A small gearmotor swings the thumb of a robot hand, and this piece passes its torque, 0.5 N m and 0.8 N m at peak in both directions, into the thumb's printed nylon base. The motor's shaft is 4 mm in diameter with a flat 0.5 mm deep, and reaches 6.5 mm into the end of the base's round hub, which is 16 mm across. The piece must end flush with the hub, and the shaft must be secured from the side once motor and thumb are in place; 100 are needed a year.

Set straight into nylon, the shaft's flat would press on half its 2.6 mm width. At 0.8 N m that is about 900 N on 9 mm², near 100 MPa, and the nylon would give way. The piece has to spread this load.

I use C45 hexagon bar, 8 mm across flats, sawn to 7 mm. Its six flats bring the mean pressure on the nylon down to about 5.4 MPa, and the bar needs no outside machining. The piece is bonded into a pocket 8.2 mm across flats. The bond fills the 0.1 mm at each flat; without it the piece would turn 2.6° either way and bear on its edges alone. In a 16 mm hub it leaves over 3 mm of nylon at the corners, except toward the piece's inner end, where the hollow for the thumb's actuator cuts into the hub and leaves only 0.75 mm at the nearest corner. The outer 5 mm of the piece have at least 2 mm of nylon round them, and would carry the torque alone at 7/5 of the pressure, about 7.5 MPa.

The bore is broached to the shaft's D shape, 4.02 mm across. The steel flat therefore carries the torque, and an M3 set screw only takes out play and keeps the shaft in. It enters through the middle of one hexagon face, square to the shaft's flat, where 2.5 mm of steel gives it five turns of thread.

The part in build123d (millimetres):

```python
"""Thumb driver. Takes the gearmotor's torque in steel, and passes it to the thumb's base on six wide flats.
X runs along the hub's axis toward the motor, and the hub's end lies at x = 77."""

from build123d import *

FLOAT = 0.02  # play of the bore on the motor's shaft, on the diameter
FLAT_DEPTH = 0.5
THUMB_HUB_SPAN = (36.5, 77)
THUMB_DRIVER = (8, 7)
GEARMOTOR_SHAFT = (4, 9)
BELOW = (Align.CENTER, Align.CENTER, Align.MAX)


def up(z, points):
    return [Pos(x, y, z) * Rot(180, 0, 0) for x, y in points]


def holes(places, diameter, depth):
    with Locations(*places):
        Cylinder(diameter / 2, depth, align=BELOW, mode=Mode.SUBTRACT)


def d_section(plane, play=0):
    r = (GEARMOTOR_SHAFT[0] + play) / 2
    with BuildSketch(plane) as sketch:
        Circle(r)
        with Locations((0, -r)):
            Rectangle(2 * r, 2 * FLAT_DEPTH, mode=Mode.SUBTRACT)
    return sketch.sketch


def driver_screw(z):
    """The set screw's line, which meets the flat of the gearmotor's shaft."""
    return up(z, [(THUMB_HUB_SPAN[1] - THUMB_DRIVER[1] / 2, 0)])


face = Plane.YZ.offset(THUMB_HUB_SPAN[1])
with BuildPart() as part:
    with BuildSketch(face):
        RegularPolygon(THUMB_DRIVER[0] / 2, 6, major_radius=False)
    extrude(amount=-THUMB_DRIVER[1])
    extrude(d_section(face, FLOAT), -THUMB_DRIVER[1], mode=Mode.SUBTRACT)
    holes(driver_screw(-THUMB_DRIVER[0] / 2), 3, THUMB_DRIVER[0] / 2)

result = part.part
```
